Design the weighing element of a 220 g balance that reads to 0.1 mg. Datum: pan axis y = 0, rearward positive; underside z = 0.

- Pan post: 7 mm stem on the axis with an 8.9 mm land. An 11 mm spring, seated at z 14, holds its 22 mm flange up against the underside with 15 N. The post passes on 16 N at most.
- Base: pads at x ±7, y 95; 3 mm dowels at x ±8, y 85.
- Lever arm: cheeks 26 mm apart over 1 mm shims, joined at y 36 and 71, z 31.5. Its coil, at y 124, balances ±1.08 N at the pan with ±0.11 N.
- Magnet pot: 44 mm across, underside at y 124, z 5. A 4 mm pin centres it on its seat, and M3 screws from below hold it at y 105 and 143. The lever's lower stop is a set screw in the pot at x -9.5, y 107.5, turned from below with a key.
- Emitter and receiver: 4.7 mm cans, facing across a 1 mm flag at y 154, z 30.

Off-centre loads must read the same, with a means of trimming. Nothing may rub, creep or be magnetic. 3,000 a year.

Separate flexures would need clamped joints, which can creep. Guides, link and lever are therefore cut from one block of 7075-T6 aluminium, which is strong and not magnetic. It is sawn, drilled and wire eroded, with the hinges cut last so that no later cut loads them.

The link pulls 10 mm from the fulcrum and the coil pushes at 100 mm, which gives the 1:10 ratio. Link and fulcrum hinges are 0.06 mm thick. At 16 N the link sees 16 / (0.06 x 24) = 11 MPa.

Two parallel guides, with 0.12 mm hinges 60 mm apart, let the pan end move only up and down. Behind the upper guide, two screws bend leaves 1.5 mm thick. These tilt the guide's root and trim the off-centre error.

The block is held only at y 85 to 95, behind the guides, so a strained base hardly reaches them. A 5 mm shelf carries the magnet pot. It ends in jaws 3.5 mm apart for the two cans, which leaves 1.25 mm on each side of the flag.

CAD program (CadQuery, mm):

```python
"""Cell block."""

from math import cos, radians, sin, tan
import cadquery as cq

SIDES = (-1, 1)
M3_CLEAR = 3.4
CELL_W = 24
CELL_H = 44
HANGER = 11
FIXED = (80, 100)
SHELF = (159, 5)
HINGE, GUIDE_HINGE, GUIDE, NOTCH_R, LINK_R = 0.06, 0.12, 5, 2.5, 1.5
GUIDE_HINGES, LINK_Y, LINK_HINGES, FULCRUM, POT_Y = (14, 74), 14, (14, 29.5), (24, 29.5), 124  # lever 10 : 100, pivoted level with its centre of mass
NECK_Y, NECK_Z = [FULCRUM[0] + s * (NOTCH_R + HINGE / 2) for s in SIDES], [FULCRUM[1] + s * NOTCH_R for s in SIDES]
WINDOWS = [(8, 36, 80, 39), (8, 12.5, 12.5, 36), (76, 22.5, 80, 36), (NECK_Y[1], 22.5, 76, 27.5), (NECK_Y[1], 22.5, 29.5, NECK_Z[1]),
           (8, 5, 80, 8), (15.5, 8, 18.5, NECK_Z[1]), (18.5, NECK_Z[0], NECK_Y[0], NECK_Z[1])]  # y0, z0, y1, z1
NOTCHES = [(y, z + s * (NOTCH_R + GUIDE_HINGE / 2), NOTCH_R) for y in GUIDE_HINGES for z in (GUIDE / 2, CELL_H - GUIDE / 2) for s in SIDES]
NOTCHES += [(LINK_Y + s * (LINK_R + HINGE / 2), z, LINK_R) for z in LINK_HINGES for s in SIDES]
NOTCHES += [(y, FULCRUM[1], NOTCH_R) for y in NECK_Y]
CELL_BOLTS, CELL_DOWELS, ARM_SCREWS = [(s * 7, 95) for s in SIDES], [(s * 8, 85) for s in SIDES], [(36, 31.5), (71, 31.5)]
TRIM_SCREWS, TRIM_Y, TRIM_Z, TRIM_LEAF, TRIM_SLIT = [(s * 7, 96.5) for s in SIDES], (84, 93), CELL_H - 8, 1.5, 3
JAW_Y, JAW_TOP, JAW_GAP, JAW_T, CAN_D = 149, 35, 3.5, 5, 4.7
POT_RING = 19
POT_FEET = [(0, s * POT_RING) for s in SIDES]
STOP_AT = (-POT_RING * sin(radians(30)), -POT_RING * cos(radians(30)))
CENTRE_D = 4
FLAG_Y = 154
SLIT_Z = 30
STEM_BORE = 9
SPRING_BORE = 13
SPRING_Z = 14


def tapped(body, places, d, core, thread, drilled):
    """Blind holes in the underside, tapped for screws or reamed for dowels, with the drill's point."""
    tip = drilled + core / 2 / tan(radians(59))
    tool = (
        cq.Workplane("XZ")
        .polyline([(0, 0), (d / 2, 0), (d / 2, thread), (core / 2, thread), (core / 2, drilled), (0, tip)])
        .close()
        .revolve(360, (0, 0), (0, 1))
    )
    for x, y in places:
        body = body.cut(tool.translate((x, y, 0)))
    return body


def box(x0, x1, y0, y1, z0, z1):
    return cq.Workplane("XY").box(abs(x1 - x0), abs(y1 - y0), abs(z1 - z0)).translate(((x0 + x1) / 2, (y0 + y1) / 2, (z0 + z1) / 2))


def cell_body():
    """Hanger, two guide beams, link and lever, joined by thin hinges."""
    side = cq.Workplane("YZ", origin=(-CELL_W / 2, 0, 0))
    body = (
        side.polyline([(-HANGER, 0), (SHELF[0], 0), (SHELF[0], JAW_TOP), (JAW_Y, JAW_TOP), (JAW_Y, SHELF[1]), (FIXED[1], SHELF[1]), (FIXED[1], CELL_H), (-HANGER, CELL_H)])
        .close()
        .extrude(CELL_W)
    )
    (y0, y1), end, top = TRIM_Y, FIXED[1] + 2, CELL_H - TRIM_LEAF
    under_leaves = (
        cq.Workplane("YZ", origin=(-CELL_W / 2, 0, 0))
        .polyline([(y0, TRIM_Z), (end, TRIM_Z), (end, CELL_H - GUIDE), (y1, CELL_H - GUIDE), (y1, top), (y0, top)])
        .close()
        .extrude(CELL_W)
        .edges("|X")
        .fillet(1)
    )
    body = body.cut(under_leaves)
    for y0, z0, y1, z1 in WINDOWS:
        body = body.cut(box(-CELL_W / 2, CELL_W / 2, y0, y1, z0, z1))
    for y, z, r in NOTCHES:
        body = body.cut(cq.Workplane("YZ", origin=(-CELL_W / 2, y, z)).circle(r).extrude(CELL_W))
    return body


JAW_CUTS = [(-JAW_GAP / 2, JAW_GAP / 2)] + [(s * (JAW_GAP / 2 + JAW_T), s * CELL_W / 2) for s in SIDES]

part = cell_body()
for x0, x1 in JAW_CUTS:
    part = part.cut(box(x0, x1, JAW_Y, SHELF[0], 0, JAW_TOP))

# from the top
part = (
    part.copyWorkplane(cq.Workplane("XY", origin=(0, 0, CELL_H)))
    .pushPoints([(0, FIXED[1])])
    .slot2D(2 * (FIXED[1] - TRIM_Y[0]), TRIM_SLIT, 90)
    .cutBlind(-GUIDE - 0.5)
    .pushPoints(TRIM_SCREWS)
    .hole(3, GUIDE)
    .pushPoints([(0, 0)])
    .hole(STEM_BORE, CELL_H)
    .pushPoints([(0, 0)])
    .hole(SPRING_BORE, CELL_H - SPRING_Z)
)

# from below
part = tapped(part, CELL_BOLTS, 4, 3.3, 9.5, 12.5)
part = tapped(part, CELL_DOWELS, 3, 2.9, 6.5, 7)

# through the shelf
part = (
    part.copyWorkplane(cq.Workplane("XY", origin=(0, 0, SHELF[1])))
    .pushPoints([(x, POT_Y + y) for x, y in POT_FEET])
    .hole(M3_CLEAR, SHELF[1])
    .pushPoints([(0, POT_Y)])
    .hole(CENTRE_D + 0.1, SHELF[1])
    .pushPoints([(STOP_AT[0], POT_Y + STOP_AT[1])])
    .hole(2.5, SHELF[1])  # for the key that sets the lower stop
)

# across the block
part = (
    part.copyWorkplane(cq.Workplane("YZ", origin=(CELL_W / 2, 0, 0)))
    .pushPoints([(FLAG_Y, SLIT_Z)])
    .hole(CAN_D + 0.1, CELL_W)
    .pushPoints(ARM_SCREWS)
    .hole(3.1, CELL_W)
)

result = part
```
